A rowing robot's oar is a 25 mm aluminium tube with a flat plastic blade below it. This part holds the outer end of the blade to the tube; another holds the inner end.

Datum: the tube's axis, at a 2.2 mm cross hole through the tube, square to the blade, meant for a 2 × 28 mm pin. The blade is 1.5 mm thick and lies in a plane through the tube's axis. Its upper edge is 16 mm below the axis and its lower edge 70 mm. At the datum it has a 3.4 mm hole, 22 mm below the axis. A rubber foot, 31 mm in diameter, starts 16 mm further out along the tube.

Water presses on the blade with up to 4 N, square to its face; assume this end may take it all. The part is under water at every stroke. The blade should be replaceable. Two a year.

The blade's load tries to turn the part round the tube: 4 N at 43 mm, the middle of the blade, is 0.17 N·m. A ring bonded to the tube and crossed by the pin holds that easily. It is sintered in PA12, which doesn't corrode, and used as printed.

The ring is 28 mm long, which stops it 2 mm short of the rubber foot. It is 28 mm outside, the pin's length, and 25.4 mm inside, with 0.2 mm all round for epoxy.

A fin 16 mm long and 6 mm thick reaches 28 mm below the axis. Its 1.7 mm slot takes the blade between two cheeks of 2.15 mm, and one M3 screw and nut clamp them, so a broken blade comes off without touching the bond. If each cheek bends on its own, the root of the slot sees 4 N × 27 mm / 24.6 mm³, about 4.4 MPa.

The model, in CadQuery:

```python
"""Tip collar. The origin is the datum; X runs outward along the tube, and +Y points down, to the blade."""

import cadquery as cq

TUBE_D = 25
GLUE_GAP = 0.2
TUBE_BORE = TUBE_D + 2 * GLUE_GAP
LEAD_IN = 0.5
CLEAR = 3.4
SOCKET_D = 28
CROSS_PIN_HOLE = 2.2
TIP_COLLAR_L = 28
FIN_L, FIN_T, FIN_END, BLADE_SCREW_Y = 16, 6, 28, 22
BLADE_T = 1.5
BLADE_TOP = 16

length = TIP_COLLAR_L

fin = (
    cq.Workplane("XY")
    .box(FIN_L, FIN_END, FIN_T, centered=(True, False, True))
    .edges("|Z")
    .fillet(3)
    .faces(">Z")
    .workplane(origin=(0, BLADE_SCREW_Y, 0))
    .hole(CLEAR)
)
blade_slot = (
    cq.Workplane("XY", origin=(0, BLADE_TOP, 0))
    .box(FIN_L, FIN_END, BLADE_T + 0.2, centered=(True, False, True))
)
cross_pin = cq.Workplane("XY").circle(CROSS_PIN_HOLE / 2).extrude(SOCKET_D / 2 + 1, both=True)

part = (
    cq.Workplane("YZ", origin=(-length / 2, 0, 0))
    .circle(SOCKET_D / 2)
    .extrude(length)
    .edges("%CIRCLE")
    .chamfer(LEAD_IN)
    .union(fin)
    .cut(blade_slot)
)

# A hole through the tube axis, with its lead-in.
part = (
    part.faces("<X")
    .workplane(origin=(0, 0, 0))
    .hole(TUBE_BORE)
    .faces("<X")
    .edges(cq.selectors.RadiusNthSelector(0))
    .chamfer(LEAD_IN)
)

result = part.cut(cross_pin)
```
